Each joint of a walking robot has a servo in a housing. This part turns about the servo's shaft and carries the next module. Datum: the shaft axis, with the housing's outer floor at z = 0.

- Drive at the top: a single-arm horn, already on the shaft. Hub 7 mm across, up to z = 33.4 mm; arm 13 mm to the centre of its 4 mm tip, from z = 31.7 to 33.1 mm. A 2 mm thread-forming centre screw follows from above.
- Pivot below: a 5.5 mm journal from z = 0 to −6.5 mm, fitted afterwards from outside, with an M3 nut seated on its end.
- Keep clear of the housing, which sweeps 20.3 mm radius at its floor, widening to 23.1 mm at its rim (z = 19.5 mm), and of the servo up to z = 29.8 mm.
- Next module: a flat face at most 32 mm from the axis; M3 diamond 11.5 mm across, centred at z = 11.5 mm; nuts held unaided.
- Two servo leads are tied to the upper side.
- Loads: 0.177 N m, and 4 N across the pivot.
- 20,000 a year.

Support on both sides of the servo calls for a U, in ABS, moulded along its arms. The web's outer face is 29 mm from the axis. With a 3.6 mm wall its inner face is at 25.4 mm, clear of the housing's 23.1 mm sweep.

The horn is on the shaft first, so its seat in the upper arm is open toward the tip and the bracket slides on sideways. The seat has 0.1 mm of play round the horn, whose flanks carry the torque. Stall bends the arm with about 1 MPa at the tie holes (177 N mm / 166 mm³).

The lower arm has a 5.7 mm hole. A 0.8 mm dish leaves 2.8 mm of bearing and keeps the pivot's nut 0.3 mm off the plastic. Hexagons with crush ribs hold nuts in the web over 1.6 mm of wall. Both arms have a pair of countersunk 2.7 mm holes for a cable tie. Slides form the arm holes.

The part in build123d (millimetres):

```python
"""Bracket. U about the joint's axis z: the web toward +x, the horn's arm on top, the pivot's arm below.
The origin is the bracket's middle, 14 mm above the housing's outer floor."""

from math import cos, radians, tan
from build123d import *

PITCH = 11.5
HALF = PITCH / 2
DIAMOND = [(HALF, 0), (0, HALF), (-HALF, 0), (0, -HALF)]
M3_HOLE = 3.3
POCKET_AF = 5.8
RIB_AF, RIB_R = 5.3, 0.6  # crush ribs that grip the smallest ISO 4032 nut
DRAFT = 0.6
SLOPE = tan(radians(DRAFT))
EDGE = 1.0
HORN_D = 7
HORN_TIP_D = 4
HORN_REACH = 13
HORN_TOP = 33.4
HORN_HOLE = 2.4
ARM_W, ARM_T, SPAN, REACH = 18.8, 3.6, 42, 29
CORNER, CORNER_R = 9, 8
WEB_T = 1.6  # under the nuts
ARM_GAP = 3.4  # housing's floor to the pivot arm
MID = SPAN / 2 - ARM_T - ARM_GAP  # the bracket's middle above the housing's floor
WEB_SHIFT = 2.5  # the web's diamond lies toward the pivot arm
TIE_HOLE, TIE_SINK, TIE_X, TIE_Y = 2.7, 0.5, 14, 4.6
DISH_D, PIVOT_DISH, DRIVE_DISH = 9.5, 0.8, 0.4
PIVOT_HOLE = 5.7
SEAT_PLAY = 0.1


def hexagon(across_flats):
    return across_flats / 2 / cos(radians(30))


def nut_pocket(turn=0):
    """Hexagon with three crush ribs; an M3 nut that is pressed into it stays there."""
    with BuildSketch(mode=Mode.PRIVATE) as pocket:
        RegularPolygon(hexagon(POCKET_AF), 6, rotation=turn)
        with PolarLocations(RIB_AF / 2 + RIB_R, 3, turn + 30):
            Circle(RIB_R, mode=Mode.SUBTRACT)
    return pocket.sketch


def horn_outline(play):
    with BuildSketch(mode=Mode.PRIVATE) as outline:
        Circle(HORN_D / 2 + play)
        root, tip = HORN_D / 2 - 0.6 + play, HORN_TIP_D / 2 + play
        Polygon((0, -root), (HORN_REACH, -tip), (HORN_REACH, tip), (0, root), align=None)
        with Locations((HORN_REACH, 0)):
            Circle(tip)
    return outline.sketch


out, tip = SPAN / 2, -ARM_W / 2 - 1
inner, web, cut = out - ARM_T, REACH - ARM_T, CORNER - ARM_T * (1 - tan(radians(22.5)))
with BuildPart() as bracket:
    with BuildSketch(Plane.XZ) as side:
        outside = [(tip, out), (REACH - CORNER, out), (REACH, out - CORNER)]
        inside = [(web, inner - cut), (web - cut, inner - (web - cut) * SLOPE), (tip, inner - tip * SLOPE)]
        Polygon(*[(x, -z) for x, z in outside], *outside[::-1], *inside[::-1], *[(x, -z) for x, z in inside], align=None)
        fillet([v for v in side.vertices() if v.X > 0 and (v.X > web + 1 or abs(v.Y) > inner + 1)], CORNER_R)
        fillet([v for v in side.vertices() if 0 < v.X < web + 0.1 and abs(v.Y) < inner], CORNER_R - ARM_T)
    extrude(amount=ARM_W, both=True)
    with BuildSketch():
        with BuildLine():
            far, wide = REACH + 1, ARM_W / 2 + (REACH + 1) * SLOPE
            flank = Line((far, wide), (0, ARM_W / 2))
            TangentArc((0, ARM_W / 2), (0, -ARM_W / 2), tangent=flank % 1)
            Polyline((0, -ARM_W / 2), (far, -wide), (far, wide))
        make_face()
    extrude(amount=SPAN, both=True, mode=Mode.INTERSECT)
    flanks = [f for f in bracket.faces() if abs(f.normal_at().Y) > 0.9 or f.center().X < -3]
    fillet([e for f in flanks for e in f.edges() if abs(e.center().X) > 0.01], EDGE)
    # The horn slides into its seat from the arm's tip
    with BuildSketch(Plane.XY.offset(HORN_TOP - MID).rotated((0, DRAFT, 0))):
        add(horn_outline(SEAT_PLAY))
        Polygon((0, HORN_D / 2 + SEAT_PLAY), (tip, HORN_D / 2 + 0.4), (tip, -HORN_D / 2 - 0.4), (0, -HORN_D / 2 - SEAT_PLAY), align=None)
    extrude(amount=-ARM_T, mode=Mode.SUBTRACT)
    for way, depth, hole in ((1, DRIVE_DISH, HORN_HOLE), (-1, PIVOT_DISH, PIVOT_HOLE)):
        with BuildSketch(Plane.XY.offset(way * out)):
            Circle(DISH_D / 2)
        extrude(amount=-way * depth, taper=40, mode=Mode.SUBTRACT)
        with Locations(Plane(origin=(0, 0, way * out), x_dir=(1, 0, 0), z_dir=(0, 0, way))):
            Hole(hole / 2, out)
            with Locations((TIE_X, TIE_Y), (TIE_X, -TIE_Y)):
                CounterSinkHole(TIE_HOLE / 2, TIE_HOLE / 2 + TIE_SINK, out, 90)
    with BuildSketch(Plane.YZ.offset(REACH)):
        with Locations(*[(u, v - WEB_SHIFT) for u, v in DIAMOND]):
            Circle(M3_HOLE / 2)
    extrude(amount=-ARM_T, mode=Mode.SUBTRACT)
    with BuildSketch(Plane.YZ.offset(REACH - WEB_T)):
        with Locations(*[(u, v - WEB_SHIFT) for u, v in DIAMOND]):
            add(nut_pocket(30))
    extrude(amount=-ARM_T, mode=Mode.SUBTRACT)

result = bracket.part
```
